- Clamps a stack of nine blade discs against the collar of a turbopump's shaft. It must also offer places for small weights, as the lower of two planes in which the finished rotor is balanced.
- Heights are downward from the lowest disc's hub, a flat face from 30 to 70 mm diameter.
- Shaft: aluminium 7075, thread M30 × 1, full from 1.7 to 6.4 mm.
- A fixed cover lies 8.25 mm below the hub.
- It spins at 37,800 rpm, at up to 120 °C. The discs are also shrunk on, so the thread carries no drive torque.
- Spanner and balancing tools come from below or from the side.
- Fore-vacuum, no grease.
- 600 a year.

Balancing decides the nut's width. Twelve M3 holes, one every 30° on a 39 mm circle, take grub screws as weights. They leave 3 mm of metal to the M30 thread, and the outside is 49 mm. The holes go right through.

Stainless 304, turned, keeps the small threads sound when screws are changed, and is less likely to seize on the shaft's thread than another aluminium part.

Speed also loads the ring. Through the holes about 6 mm of its width remains, and the mean hoop stress is 7,900 × 3,958² × (0.0245³ − 0.015³) / 3 / 0.006 = 78 MPa. The steel yields at about 210 MPa when cold and about 160 MPa at 120 °C, still twice the stress.

The nut is 6.5 mm high, which covers the shaft's full thread and stays 1.75 mm above the fixed cover. Two spanner flats, 46 mm across, take up only the lower 4 mm.

The model, in CadQuery:

```python
"""Rotor nut. z runs up from its underside; its top, at z = 6.5, bears on the lowest disc's hub."""

import cadquery as cq

M3 = 3
M30F = 30
ROTOR_NUT_H = 6.5
ROTOR_NUT_FLATS = (46, 0, 4)


def spanner_flats(across, z, height):
    return (
        cq.Workplane("XY", origin=(0, 0, z))
        .pushPoints([(0, across / 2 + 5), (0, -across / 2 - 5)])
        .rect(across, 10)
        .extrude(height)
    )


nut = (
    cq.Workplane("XY")
    .circle(24.5)
    .circle(M30F / 2)
    .extrude(ROTOR_NUT_H)
    .cut(spanner_flats(*ROTOR_NUT_FLATS))
    .faces(">Z")
    .workplane(origin=(0, 0, ROTOR_NUT_H))
    .polarArray(19.5, 15, 360, 12)
    .hole(M3)
)

result = nut
```
